One wiper lever is driven by a link above it and drives another below it, and both links must pivot on the same axis. The lever is 5 mm thick and has a 15 mm hole there. Each link's socket takes a 12 mm ball, whose centre lies 10 mm from the lever's face on its side. Sockets swivel by 8° and reach 2.8 mm past the ball's centre towards the lever, with a foam seal ring below them that needs a flat face to press on. The upper link pulls or pushes with up to 2,000 N and the lower with 1,100 N. Make 50,000 a year, for a wet place.

One piece with a ball at each end keeps both links on one axis. It is cold headed in C10C, which is ductile enough to stake; balls and necks are turned, and the whole is zinc plated.

The lower 12 mm ball passes through the lever's hole. A knurled seat of 15.08 mm is pressed in behind it until a 17.5 mm collar meets the upper face. A ring punch with a 12.4 mm bore then goes over the lower ball and spreads the stud's rim into a lip, 17.5 mm across and 0.8 mm thick. Collar and lip hold the stud both ways and give each seal its face.

The necks are 8 mm. At 2,000 N the upper one sees 2,000 × 7.5 / 50 = 300 MPa at its root, which has a 1 mm radius. Soft C10C yields at about 250 MPa, so the neck relies on cold work: the blank's ends must be reduced in the header from wire of just under 15 mm, which brings them to 400 MPa or more, and not be annealed afterwards.

The model, in FreeCAD:

```python
"""Double stud. Its lower ball passes through the lever and its knurled seat is pressed in; a ring punch then spreads the tail's rim to a lip"""

import math
import FreeCAD as App
import Part
from FreeCAD import Vector

ARM_T = 5
SEAT_D = 15
BALL_D, BALL_HIGH, BALL_TOP, COLLAR_D, COLLAR_T = 12, 10, 15.3, 17.5, 1.5  # a hollow anvil bears on the collar while a stud is set
NECK_D, NECK_R, ROOT_R = 8, 1.5, 1  # the neck, and its radii at ball and collar
RIVET_PLAY = 0.2
KNURL_D, PUNCH_BORE, LIP_T = SEAT_D + 0.08, BALL_D + 0.4, 0.8  # the double stud's seat, the ring punch that passes over its ball, and the lip that this leaves


def ball_on_collar(collar_d, collar_t=COLLAR_T):
    """Half section of a ball, from its flat crown over the neck to the rim of its collar, revolved."""
    ball, neck = BALL_D / 2, NECK_D / 2
    waist = BALL_HIGH - math.sqrt((ball + NECK_R) ** 2 - (neck + NECK_R) ** 2)
    crown = Vector(math.sqrt(ball**2 - (BALL_TOP - BALL_HIGH) ** 2), 0, BALL_TOP)
    share = ball / (ball + NECK_R)
    throat = Vector((neck + NECK_R) * share, 0, BALL_HIGH + (waist - BALL_HIGH) * share)
    neck_top = Vector(neck, 0, waist)
    neck_end = Vector(neck, 0, collar_t + ROOT_R)
    root = Vector(neck + ROOT_R, 0, collar_t)

    # points halfway along the radii at ball and collar
    half = math.asin((BALL_HIGH - waist) / (ball + NECK_R)) / 2
    neck_mid = Vector(neck + NECK_R * (1 - math.cos(half)), 0, waist + NECK_R * math.sin(half))
    inset = ROOT_R * (1 - math.sqrt(0.5))
    root_mid = Vector(neck + inset, 0, collar_t + inset)

    rim_top = Vector(collar_d / 2, 0, collar_t)
    rim_bottom = Vector(collar_d / 2, 0, 0)
    foot, top = Vector(0, 0, 0), Vector(0, 0, BALL_TOP)
    edges = [
        Part.LineSegment(foot, top),
        Part.LineSegment(top, crown),
        Part.Arc(crown, Vector(ball, 0, BALL_HIGH), throat),
        Part.Arc(throat, neck_mid, neck_top),
        Part.LineSegment(neck_top, neck_end),
        Part.Arc(neck_end, root_mid, root),
        Part.LineSegment(root, rim_top),
        Part.LineSegment(rim_top, rim_bottom),
        Part.LineSegment(rim_bottom, foot),
    ]
    section = Part.Face(Part.Wire([e.toShape() for e in edges]))
    return section.revolve(Vector(0, 0, 0), Vector(0, 0, 1), 360)


def stud_tail():
    """Diameter and length of the double stud's tail; its rim, outside the punch's bore, has the volume of the lip."""
    tail = SEAT_D - RIVET_PLAY
    return tail, round(LIP_T * (COLLAR_D**2 - PUNCH_BORE**2) / (tail**2 - PUNCH_BORE**2), 1)


staked = True

tail_d, tail_long = stud_tail()
lower = ball_on_collar(PUNCH_BORE if staked else tail_d, tail_long)
if staked:
    lower = lower.fuse(Part.makeCylinder(COLLAR_D / 2, LIP_T)).removeSplitter()
lower = lower.rotated(Vector(0, 0, 0), Vector(1, 0, 0), 180).translated(Vector(0, 0, -ARM_T))

seat = Part.makeCylinder(KNURL_D / 2, ARM_T, Vector(0, 0, -ARM_T))
stud = ball_on_collar(COLLAR_D).fuse(seat).fuse(lower).removeSplitter()

result = stud
Part.show(result)
```
